This shaft carries the chain wheel of a blind drive and the last gear of its gearbox. Along its axis, z = 0 is the gearbox's mounting face and the inside is positive; all sizes are in mm.

From the outer end:

- the wheel's web, bore 6.12, z -13.3 to -9.5;
- a retaining clip DIN 6799 size 4, 0.7 thick, z -9.4 to -8.7;
- a steel driver, z -8.7 to -3.2, with a bore of 6.03 and 4.53 across two flats, which slips on from outside;
- a bush of bore 6, z -2.5 to 3.5;
- the gear, bore 5.98, z 10.3 to 17.6, pressed on from inside;
- a bush of bore 4, z 22.2 to 26.2.

It turns at up to 45 rpm with 1.35 N m, 2 N m at peak. The chain pulls with up to 220 N at the wheel's middle, z -8.3. The bushes' inner faces must locate the shaft endwise. We build 50,000 a year, for dry rooms.

All seats are round except the driver's, so the shaft is turned from free-cutting steel bar and gets two milled flats.

The running diameters are 5.97 and 3.97 mm, 0.03 mm under their bushes. Between them stands an 8 mm collar. One face runs against the lower bush with 0.1 mm of play, and the other stops the gear at z 10.3. The gear's seat is 6.00 mm and knurled, so the peak torque doesn't rest on the 0.02 mm press fit alone. The shoulder at z 22.1 leaves 0.1 mm at the upper bush.

The flats, 4.47 mm apart, run from the outer end to z -3.1, just past the driver. At their end, 220 N × 5.2 mm over a modulus of 16 mm³ gives 72 MPa. The bending peaks in the lower bush: 220 N × 8.8 mm / 20.9 mm³ = 93 MPa. This steel stands both. The clip's 4 mm groove lies outside the driver, so it carries no torque.

The part in build123d (millimetres):

```python
"""Output shaft."""

from build123d import *

SIDES = (-1, 1)
DRAFT, RIB_DRAFT = 1, 0.5
GEARBOX_Z = 16.5
WHEEL_T = 10
WHEEL_Z = 3.2
SHAFT_D, SHAFT_FLATS = 6, 4.5
DRIVER_T = 5.5
DOG_DEEP = 6.2
E_CLIP = dict(groove=4, outside=9, thick=0.7, mouth=3.3)  # DIN 6799 4 holds the driver on
CASE_HIGH = 24.2
PILOT_OUT = 2.5
CASE_BUSH = dict(bore=SHAFT_D, d=10, length=6, flange=14, flange_t=2)  # flanged sintered bush 6 x 10 x 6
LID_BUSH = dict(bore=4, d=8, length=4, flange=12, flange_t=2)  # flanged sintered bush 4 x 8 x 4
END_PLAY = 0.1
RUNNING = 0.03
OUTPUT_Z = 10.3
COLLAR_D = 8
BREAK = 0.3


def draw(sketch, height, draft=DRAFT, mode=Mode.ADD):
    """Extrudes a level sketch up or down; it narrows by its draft as it goes."""
    for face in sketch.faces():
        extrude(face if face.normal_at().Z * height > 0 else -face, abs(height), taper=draft, mode=mode)


def block(x, y, z, radius=0, draft=RIB_DRAFT, mode=Mode.ADD):
    """A rib, pad or pocket over the spans x, y and z, which narrows from z[0] toward z[1]."""
    with BuildSketch(Plane.XY.offset(z[0])) as outline:
        with Locations((sum(x) / 2, sum(y) / 2)):
            size = abs(x[1] - x[0]), abs(y[1] - y[0])
            RectangleRounded(*size, radius) if radius else Rectangle(*size)
    draw(outline.sketch, z[1] - z[0], draft, mode)


def turned(points, mode=Mode.ADD):
    """Revolves a polygon of (radius, z) about z."""
    with BuildSketch(Plane.XZ) as outline:
        Polygon(*points, align=None)
    revolve(outline.sketch, Axis.Z, mode=mode)


def across(half, middle=0):
    return middle - half, middle + half


JOURNAL_Z, BUSH_PAD = CASE_HIGH - LID_BUSH["flange_t"] - END_PLAY, CASE_BUSH["length"] - CASE_BUSH["flange_t"] - PILOT_OUT
COLLAR_Z = BUSH_PAD + CASE_BUSH["flange_t"] + END_PLAY
SHAFT_END, SHAFT_TOP = WHEEL_Z - GEARBOX_Z, CASE_HIGH + LID_BUSH["length"] - LID_BUSH["flange_t"]
CLIP_Z = SHAFT_END + WHEEL_T - DOG_DEEP + END_PLAY
DRIVER_Z, CLIP_GROOVE = CLIP_Z + E_CLIP["thick"], E_CLIP["thick"] + 0.05
FLATS_END = DRIVER_Z + DRIVER_T + END_PLAY

r, seat, journal, edge, groove = (SHAFT_D - RUNNING) / 2, SHAFT_D / 2, (LID_BUSH["bore"] - RUNNING) / 2, BREAK, E_CLIP["groove"] / 2
with BuildPart() as shaft:
    turned([(0, SHAFT_END), (r - edge, SHAFT_END), (r, SHAFT_END + edge), (r, DRIVER_Z - CLIP_GROOVE), (groove, DRIVER_Z - CLIP_GROOVE), (groove, DRIVER_Z), (r, DRIVER_Z),
            (r, COLLAR_Z), (COLLAR_D / 2, COLLAR_Z), (COLLAR_D / 2, OUTPUT_Z), (seat, OUTPUT_Z),
            (seat, JOURNAL_Z - edge), (seat - edge, JOURNAL_Z), (journal, JOURNAL_Z), (journal, SHAFT_TOP - edge), (journal - edge, SHAFT_TOP), (0, SHAFT_TOP)])
    for s in SIDES:  # the flats for the driver
        block((s * (SHAFT_FLATS - RUNNING) / 2, s * SHAFT_D), across(SHAFT_D), (SHAFT_END, FLATS_END), draft=0, mode=Mode.SUBTRACT)

result = shaft.part
```
